Each hydraulic jack of a motion platform has its valves at the foot. Design the line that takes oil from there to the rod side at the head, and back.

Measure from the stop inside the lower coupling. The upper coupling's stop faces it at 1,216 mm on the same axis. That coupling sits in a block that is fitted last: it slides down over the line's end, and is then bolted to the jack's head. Both are cutting-ring couplings for 38 mm outside diameter. A rubber saddle and a band hold the line from 821 to 841 mm. The jack's barrel, 125 mm in diameter, runs parallel with its axis 125 mm away.

The oil reverses constantly, at up to 170 L/min. Supply is 10.3 MPa, and a relief valve opens at 14 MPa. The jack swings and shakes all day in a dry hall. Yearly need: 72.

Both couplings lie on one axis, so a straight pipe does it, with no bends to form or to lose pressure in. Its length is the distance between the stops, 1,216 mm, and its outside diameter is the couplings' 38 mm. That leaves 125 − 62.5 − 19 = 43.5 mm to the barrel.

The wall is the real choice. At 4 mm the bore is 30 mm, and 170 L/min flows at 2.83 L/s / 707 mm² = 4.0 m/s, which is moderate for a pressure line. At 14 MPa the stress at the bore is 14 × (19² + 15²) / (19² − 15²) = 60 N/mm², low enough for S355 under constant reversals. The wall also backs up the cutting rings as they bite.

I take hydraulic tube and saw it square. There are no threads or welded ends, since the couplings grip the plain outside. Paint stays off the ends.

The model, in CadQuery:

```python
"""Transfer pipe."""

import cadquery as cq

STROKE = 1524
BARREL_Z = (400, 2375)
SPIGOT_L = 24
PISTON_L = 130
PISTON_Z = BARREL_Z[0] + SPIGOT_L + 1  # underside of the piston when shut
STOP_Z = PISTON_Z + PISTON_L + STROKE + 1
COLLAR_Z = STOP_Z + SPIGOT_L  # outer end of the head collar
MANIFOLD_Z = (410, 655)
PIPE_D = 38
PIPE_WALL = 4
PORT_BLOCK_Z = (COLLAR_Z - 185, COLLAR_Z - 45)
COUPLING_SEAT = 24
PIPE_L = PORT_BLOCK_Z[0] - MANIFOLD_Z[1] - 2 * COUPLING_SEAT

result = (
    cq.Workplane("XY")
    .circle(PIPE_D / 2)
    .circle(PIPE_D / 2 - PIPE_WALL)
    .extrude(PIPE_L)
)
```
